The rotor core of a six-pole servo motor consists of two packs, each 13 mm long. Please design their plain sheet. With 50 in a motor we need a million a year.

Datum: motor axis. The sheet presses on a knurled shaft seat of 12.04 mm diameter. Two opposite keyways in that seat are 2 mm wide, with their floor at radius 5.3. Six arched magnets are glued round each pack. Their inner radius is 8.7 mm, they stand 60° apart and leave 0.9 mm between neighbours. The magnets of the second pack must sit 10° further round than those of the first, to cancel cogging, yet both packs should use the same sheet.

Peak torque is 1.4 N m, speed up to 9,000 rpm, temperature about 100 °C. Assembly handles whole packs, not loose sheets.

A million a year and a stack that must hold together both point to stamping. I use M400-50A, 0.5 mm thick.

The outside is 17.4 mm, to suit the magnets. Six ribs, 0.8 mm wide and 0.5 mm high, stand between them with 0.05 mm a side, so the glue sets with the magnets in place.

The 12 mm bore has two tabs, 1.9 mm wide, reaching in to radius 5.45. They give the packs their angle and stop 0.15 mm short of the keyway floor. They stand 5° off the middle of a pole. Turn a pack over and its poles move to 5° on the other side, which makes the 10° stagger with a single sheet.

Two half-sheared studs, 1 mm across and 0.25 mm high, lock each sheet to the next. They lie behind the tabs, where the ring is widest.

The model, in CadQuery:

```python
"""Rotor lamination."""

from math import cos, radians, sin
import cadquery as cq

SHEET = 0.5
INTERLOCK_D, INTERLOCK_H, INTERLOCK_FIT = 1, 0.25, 0.01  # half-sheared studs that hold a pack together
POLES = 6
CORE_D = 17.4
RIB_W = 0.8
RIB_H = 0.5
STAGGER = 10
CORE_INTERLOCK_R = 7.15  # one interlock behind each tab
TAB_W = 1.9
TAB_R = 5.45
SEAT_D = 12


def polar(r, angle):
    return r * cos(radians(angle)), r * sin(radians(angle))


def lamination(blank, interlocks, end):
    """The die presses the studs of each sheet into the pits of the one before; the end sheet of a pack has holes in their place."""
    pits = (
        cq.Workplane("XY")
        .pushPoints(interlocks)
        .circle(INTERLOCK_D / 2)
        .extrude(SHEET if end else INTERLOCK_H)
    )
    sheet = blank.cut(pits)
    if not end:
        studs = (
            cq.Workplane("XY", origin=(0, 0, SHEET))
            .pushPoints(interlocks)
            .circle((INTERLOCK_D + INTERLOCK_FIT) / 2)
            .extrude(INTERLOCK_H)
        )
        sheet = sheet.union(studs)
    return sheet


def rotor_core():
    """Six low ribs space the magnets."""
    ribs = (
        cq.Workplane("XY")
        .polarArray(CORE_D / 2, 180 / POLES, 360, POLES)
        .rect(2 * RIB_H, RIB_W)
        .extrude(SHEET)
        .edges("|Z")
        .fillet(0.25)
    )
    return cq.Workplane("XY").circle(CORE_D / 2).extrude(SHEET).union(ribs)


def rotor_bore():
    """Its two tabs stand half the stagger off a pole's middle, so a pack that is turned over sits one stagger further on."""
    tabs = (
        cq.Workplane("XY")
        .polarArray(TAB_R + 1, STAGGER / 2, 360, 2)
        .rect(2, TAB_W)
        .extrude(SHEET)
        .edges("|Z")
        .fillet(0.25)
    )
    return cq.Workplane("XY").circle(SEAT_D / 2).extrude(SHEET).cut(tabs)


ROTOR_INTERLOCKS = [polar(CORE_INTERLOCK_R, STAGGER / 2 + angle) for angle in (0, 180)]
end = False

blank = rotor_core().cut(rotor_bore())

result = lamination(blank, ROTOR_INTERLOCKS, end)
```
